On a driverless truck a tall sensor pole stands in a round steel socket, 52 mm across. A shelf 5 mm thick grips the socket, but cannot alone keep it upright. Design the second support, centred 39 mm below the middle of the shelf. A pull of 100 N at the pole's top, 1,460 mm above the shelf, then puts 3.7 kN on it in any level direction. From the socket's axis, a steel side plate lies 67 mm to the left and a steel rear wall 112 mm behind; both belong to the same weldment. In the corner between them stands a removable upright, which starts 62 mm behind the axis and ends 46 mm to its left. The upright is dropped in from above after painting. 150 are needed a year.

The force can come from any side, so the stay should run to both walls. A flat plate does that in one piece: laser-cut S355, 5 mm thick, welded to socket, side plate and rear wall.

A 52.4 mm hole lets the socket slide through with 0.2 mm all round. In front and to the right the plate reaches 37 mm from the axis, which leaves 10.8 mm beside the hole. Even that strip alone would see 3,700 / (10.8 × 5) = 69 MPa.

The corner towards the upright is cut away, from 44 mm left of the axis and from 60 mm behind it. That leaves 2 mm each way for paint and for dropping the upright in. The notch has an R2 corner, and the free front corner is rounded to R25.

CAD program (OpenSCAD, mm):

```openscad
// Socket stay.

$fn = 96;

HALF_W = 296;
LADDER_Y = 282;
TUBE_W = 20;
TUBE_D = 50;
POLE_X = -221;
POLE_Y = 220;
SOCKET_D = 52;
STAY_EDGE = 37;
REAR_Y = LADDER_Y + TUBE_D;
SIDE_T = 8;
SIDE_X = HALF_W - SIDE_T;
SHELF_T = 5;

wall = -SIDE_X - POLE_X;
back = REAR_Y - POLE_Y;
notch = [wall + TUBE_W + 3, LADDER_Y - POLE_Y - 2];
corner_r = 25;
notch_r = 2;
eps = 0.01;

module outline() {
    offset(r = -notch_r) offset(delta = notch_r)
        polygon([
            [wall, -STAY_EDGE],
            [STAY_EDGE, -STAY_EDGE],
            [STAY_EDGE, back],
            [notch[0], back],
            notch,
            [wall, notch[1]]
        ]);
}

// The waste outside the rounded front corner.
module corner_waste(r) {
    translate([STAY_EDGE - r, r - STAY_EDGE])
        difference() {
            translate([0, -r - eps]) square(r + eps);
            circle(r);
        }
}

linear_extrude(SHELF_T)
    difference() {
        outline();
        corner_waste(corner_r);
        circle(d = SOCKET_D + 0.4);
    }
```
